An air cylinder tilts a robot's wrist through a short link, and this part joins its piston rod to that link. The rod ends in a flat face with an M10 thread 16 mm deep. The link is 8 mm thick with a rounded eye 16 mm wide, and turns on an 8 mm pin whose axis lies 17 mm below the rod's face. It swings up to 10 degrees to either side. Rod and part move through a 24 mm hole. The cylinder pushes with 1,870 N at 6 bar and reverses at every cycle of the press, day and night. 200 a year.

The 24 mm hole sets the outside: 20 mm leaves 2 mm all round. Everything else fits inside a round bar, so the part is turned from C45, and its fork is slotted afterward.

A 14 mm stud with M10 thread screws into the rod until the shoulder seats, and is tightened to 15 Nm with threadlocker. Its weakest section is the 7.8 mm relief under the shoulder: 1,870 / 47.8 = 39 MPa, and the slanting link adds bending of 1,870 x tan 10° x 17 / 46.6 = 120 MPa. Alone, the relief with its square corners would not bear 159 MPa for endless reversals, so the tightened shoulder must carry them. 15 Nm presses it on with about 15 / (0.2 x 0.010) = 7,500 N. On the rod's face, 16 mm across and 13 mm over its flats, it would begin to gape at 1,870 + 5,600 / 2.6 = 4,000 N, so it stays shut and the relief feels little of the reversals. Tightening leaves a steady 210 MPa or so in the relief, twist included; C45 yields at 300 or more.

The slot is 8.4 mm wide, 0.2 mm clear of the link at each side. It is 19 mm deep and ends 10 mm above the pin, so the 8 mm radius of the eye turns freely.

The pin hole is reamed to 7.98 mm. The pin is held by the press fit, stays still in the fork and lets the link do the turning. Pressure on it is 1,870 / (8 x 11.6) = 20 MPa in the fork and 1,870 / (8 x 8) = 29 MPa in the link, where it rubs.

CAD program (CadQuery, mm):

```python
"""Rod clevis."""

import cadquery as cq

PRESS = 0.02
PIN_D = 8
CLEVIS_D, CLEVIS_L, CLEVIS_PIN, CLEVIS_STUD, CLEVIS_SLOT = 20, 26, 17, 14, (8.4, 19)

CLEVIS = [(0, -CLEVIS_L), (CLEVIS_D / 2 - 1, -CLEVIS_L), (CLEVIS_D / 2, 1 - CLEVIS_L), (CLEVIS_D / 2, 0), (3.9, 0), (3.9, 3), (5, 3), (5, CLEVIS_STUD - 1), (4, CLEVIS_STUD), (0, CLEVIS_STUD)]

slot = cq.Workplane("XY", origin=(0, 0, -CLEVIS_L)).box(
    2 * CLEVIS_D, CLEVIS_SLOT[0], CLEVIS_SLOT[1], centered=(True, True, False)
)
pin = (
    cq.Workplane("XZ", origin=(0, 0, -CLEVIS_PIN))
    .circle((PIN_D - PRESS) / 2)
    .extrude(CLEVIS_D, both=True)
)

clevis = (
    cq.Workplane("XZ")
    .polyline(CLEVIS)
    .close()
    .revolve(360, (0, 0, 0), (0, 1, 0))
    .cut(slot)
    .cut(pin)
)

result = clevis
```
